We need a housing for the electrical joint at the end of a cable reel's axle. It sits on a bearing block with a 60 mm square face, centred on the axle, and a flat lid closes it. Four M3 screws at (±25.5, ±25.5) pass through lid and housing into the block. A flat rubber gasket lies on each side.

Inside, on the axle, stands a slip ring 12.5 mm across and 15 long. Its flange is 24 mm along y.

The square stands on its corner: +x and +y both point up at 45 degrees. On the +x side goes a 16 mm panel socket with a 19 mm inner flange and a 0.8 mm seal; it clamps 3 mm at most. On the −y side goes an M12 × 1.5 cable gland. Housing and lid may stand out 35 mm. Rain and hosing are daily, and condensation must get out. 600 a year.

I mill it from 6061 as an open frame, 60 mm square and 26 high, then anodise it. Lid and block close the two faces, so the cutter works straight through.

The walls are 4 mm, which gives the gland's thread more than two turns. The socket can't clamp that much: with its seal, only 2.2 mm is left. So a bay inside thins that wall to 2 mm over a flat 20 mm wide, which just takes the flange.

The room is 52 mm square with 10 mm corners. They leave 1.7 mm of metal inside each 3.4 mm screw hole; with 5 mm corners the room would break into the holes.

Socket and gland sit 15 mm above the block's side. The 19 mm flange then spans 5.5 to 24.5 mm and fits within the height. A 2.5 mm drain opens beside the lowest corner.

The model, in CadQuery:

```python
"""Hub box."""

import cadquery as cq

CLEAR = {1.6: 1.8, 2: 2.4, 2.5: 2.7, 3: 3.4, 4: 4.5, 5: 5.5, 6: 6.6}
BLOCK_W = 60
BLOCK_R = 3
DRAIN_D = 2.5
BOX_DRAIN = (-20.5, 4)
BOX_H = 26
BOX_WALL = 4
BOX_R = 10
BOX_PORT_Z = 15
BOX_ROOM = (BLOCK_W - 2 * BOX_WALL, BLOCK_W - 2 * BOX_WALL, BOX_R)
BOX_SCREWS = [(x, y) for x in (-25.5, 25.5) for y in (-25.5, 25.5)]
SOCKET_WALL, SOCKET_BAY = 2, (36, 37, 8.5)  # a GX16 socket takes a wall of 3 mm at most
SOCKET_BAY_X = BLOCK_W / 2 - SOCKET_WALL - SOCKET_BAY[0] / 2
GLAND_THREAD = (12, 1.5)  # M12 cable gland
GX_PLAY = 0.2  # GX12 and GX16 panel holes are this much over the thread


def rounded_block(width, depth, radius, x=0):
    return (
        cq.Workplane("XY")
        .center(x, 0)
        .rect(width, depth)
        .extrude(BOX_H)
        .edges("|Z")
        .fillet(radius)
    )


port = (
    cq.Workplane("YZ", origin=(0, 0, BOX_PORT_Z))
    .circle((16 + GX_PLAY) / 2)
    .extrude(BLOCK_W)
)
gland = (
    cq.Workplane("XZ", origin=(0, 0, BOX_PORT_Z))
    .circle(GLAND_THREAD[0] / 2)
    .extrude(BLOCK_W)
)
# Its mouth on the lower side, at -y, of the hub box.
drain = (
    cq.Workplane("XZ")
    .center(*BOX_DRAIN)
    .circle(DRAIN_D / 2)
    .extrude(BLOCK_W)
)

box = (
    rounded_block(BLOCK_W, BLOCK_W, BLOCK_R)
    .faces(">Z")
    .workplane(origin=(0, 0, BOX_H))
    .pushPoints(BOX_SCREWS)
    .hole(CLEAR[3])
    .cut(rounded_block(*BOX_ROOM))
    .cut(rounded_block(*SOCKET_BAY, x=SOCKET_BAY_X))
    .cut(port)
    .cut(gland)
    .cut(drain)
)

result = box
```
